- Lifts and lowers a dishwasher's hood by hand. The operator grips it across the whole front.
- Datum: the turning axis, x from the middle. The handle swings from 19° above level to 27° below.
- Two bearings, bore 25.8 mm and 22 mm wide, centred at x ±299.
- Between the ends, an axle tube of 25 mm runs from x −210 to 210. Four levers bored 25.2 mm sit at x ±232 and ±284.
- Each hood link hangs on a boss 515 mm from the axis. The boss has a 12 mm spigot and points inward from its shoulder at x ±338.
- The hood's front is upright, 669 mm ahead of the axis; fingers need 25 mm there with the handle down.
- Room: x ±400, and 900 mm from the axis.
- A person may lean on it with 300 N while the links hold it.
- Wet hands, steam, detergent; 1,500 a year.

A single bent tube can be grip, arms and journals at once. The bearings call for 25 mm, and I choose a 2 mm wall in stainless 304, mandrel bent and polished for the hand.

The bar lies 800 mm from the axis. At 27° down it stands 711 mm ahead, which leaves 29 mm for fingers behind it.

The arms run at x ±350.5, so their inner faces meet the link bosses at 338. All four bends have a 40 mm radius, so one bending tool does them. They start at x 310.5, just outside the bearings, which therefore run on straight tube. The ends turn in to x ±210 to meet the axle.

Each boss gets a 12.1 mm hole through the inner wall only. That hole lies at mid-height, where up and down bending stresses the tube least. Leaning with 300 N gives 150 N × 285 mm × 0.89 / 770 mm³ = 49 MPa at the link.

The part in CadQuery (millimetres):

```python
"""Handle."""

import cadquery as cq

PLATE = 6
HOOD_X = 310
HANDLE_D = 25
HANDLE_WALL = 2
HANDLE_BEND = 40
HANDLE_L = 800
AXLE_X = 210
BOSS_L = 10
BOSS_SPIGOT = 12
LINK_X = HOOD_X + BOSS_L + 1
HANDLE_X = LINK_X + PLATE + 1 + BOSS_L + HANDLE_D / 2
LINK_AT = 515

HANDLE_PATH = (
    cq.Workplane("XY")
    .moveTo(AXLE_X, 0)
    .lineTo(HANDLE_X - HANDLE_BEND, 0)
    .tangentArcPoint((HANDLE_BEND, -HANDLE_BEND))
    .lineTo(HANDLE_X, -HANDLE_L + HANDLE_BEND)
    .tangentArcPoint((-HANDLE_BEND, -HANDLE_BEND))
    .lineTo(-HANDLE_X + HANDLE_BEND, -HANDLE_L)
    .tangentArcPoint((-HANDLE_BEND, HANDLE_BEND))
    .lineTo(-HANDLE_X, -HANDLE_BEND)
    .tangentArcPoint((HANDLE_BEND, HANDLE_BEND))
    .lineTo(-AXLE_X, 0)
)

handle = (
    cq.Workplane("YZ", origin=(AXLE_X, 0, 0))
    .circle(HANDLE_D / 2)
    .circle(HANDLE_D / 2 - HANDLE_WALL)
    .sweep(HANDLE_PATH)
)

holes = (
    cq.Workplane("YZ")
    .moveTo(-LINK_AT, 0)
    .circle((BOSS_SPIGOT + 0.1) / 2)
    .extrude(HANDLE_X, both=True)
)

result = handle.cut(holes)
```
